- Job: holds one removable arm of a glass lifter's pad frame. Four per lifter, 1200 a year.
- Datum O: where the socket's middle line meets the outer face of the frame's post. That face stands 30 degrees off square to the line. The end of a 60 mm frame rail also lies against one side of the socket.
- A 47 mm square spigot slides in on the middle line and reaches inward to 109 mm from O.
- A 12 mm pin crosses the line at 204.5 mm, in the plane of the frame. At two of the corners a pad's ears, 62 mm apart, straddle the socket on that pin.
- The arm, 60 mm square, begins at 336.5 mm.
- Worst load: 1.7 kN at 820 mm from O, square to the frame's plane.
- Used outdoors. The same piece should fit all four corners.

The load bends the root with 1.7 kN x 0.82 m = 1.39 kN m. I use 6061-T6 square tube, 60 x 6 mm, sawn to 335.5 mm and welded to post and rail. Its section modulus is 21 250 mm³, so the root sees 66 MPa; the metal beside the weld still yields at about 110 MPa. A 3 mm wall would see 112 MPa and yield.

The outside leaves 1 mm on each side inside the pad's ears, and the 48 mm bore leaves 0.5 mm on each side of the spigot. One end is mitred by 30 degrees to lie on the post; the other is square and stops 1 mm short of the arm.

The 12.5 mm pin hole goes through both side walls at mid-height, where this bending causes little stress. Because it lies on the middle plane, the socket can be turned over to suit either hand.

The part in build123d (millimetres):

```python
"""Arm socket."""

from math import cos, radians, sin, tan
from typing import NamedTuple
from build123d import *

G18 = 9.73
G18_DRILL = 8.8
TUBE, TUBE_R = 60, 2
TUBE_WALL = 6
FRAME_HALF = 240
OPENING_HALF = FRAME_HALF - TUBE
ARM_ANGLE = 30
ARM_OFFSET = OPENING_HALF * cos(radians(ARM_ANGLE)) - FRAME_HALF * sin(radians(ARM_ANGLE)) - TUBE / 2  # a socket's edge meets the frame's corner
SOCKET_START = (FRAME_HALF + ARM_OFFSET * sin(radians(ARM_ANGLE))) / cos(radians(ARM_ANGLE))
INNER_PAD_AT = 485
SEAM_AT = 616
HITCH_HOLE = 12.5
NY = (0, -1, 0)
ON_BASE = (Align.CENTER, Align.CENTER, Align.MIN)
CUT = Mode.SUBTRACT


class Bore(NamedTuple):
    """A drilled hole: its mouth, the way in, finished diameter and depth; a pitch if tapped, and the thread's depth if blind."""
    at: tuple
    along: tuple
    d: float
    depth: float
    pitch: float = 0
    thread: float = 0
    reamed: bool = False
    sink: float = 0

    @property
    def drill(self):
        return G18_DRILL if self.d == G18 else round(self.d - self.pitch + 0.001, 1) if self.pitch else self.d


def rod(at, along, d, length, mode=Mode.ADD):
    with Locations(Plane(at, z_dir=along)):
        Cylinder(d / 2, length, align=ON_BASE, mode=mode)


def taper(at, along, d0, d1, length, mode=Mode.ADD):
    with Locations(Plane(at, z_dir=along)):
        Cone(d0 / 2, d1 / 2, length, align=ON_BASE, mode=mode)


def drill(holes):
    for hole in holes:
        start = Vector(hole.at) - Vector(hole.along) * 0.01
        rod(start, hole.along, hole.d, (hole.thread or hole.depth) + 0.02, CUT)
        if hole.thread:
            rod(hole.at, hole.along, hole.drill, hole.depth, CUT)
            taper(Vector(hole.at) + Vector(hole.along) * hole.depth, hole.along, hole.drill, 0, 0.3 * hole.drill, CUT)
        if hole.sink:
            taper(hole.at, hole.along, hole.sink, 0, hole.sink / 2, CUT)


def square_tube(size, wall, start, end, start_mitre=0, end_mitre=0):
    """Extruded tube along X; a mitre moves its end by tan(mitre) * y."""
    with BuildSketch(Plane.YZ.offset(start - size)) as section:
        RectangleRounded(size, size, TUBE_R)
        Rectangle(size - 2 * wall, size - 2 * wall, mode=CUT)
    extrude(section.sketch, end - start + 2 * size)
    split(bisect_by=Plane((start, 0, 0), z_dir=(1, -tan(radians(start_mitre)), 0)))
    split(bisect_by=Plane((end, 0, 0), z_dir=(-1, tan(radians(end_mitre)), 0)))


HALF = TUBE / 2
SOCKET_L = SEAM_AT - SOCKET_START
SOCKET_HOLES = [Bore((INNER_PAD_AT - SOCKET_START, HALF, 0), NY, HITCH_HOLE, TUBE)]

with BuildPart() as part:
    square_tube(TUBE, TUBE_WALL, 0, SOCKET_L, ARM_ANGLE)
    drill(SOCKET_HOLES)

result = part.part
```
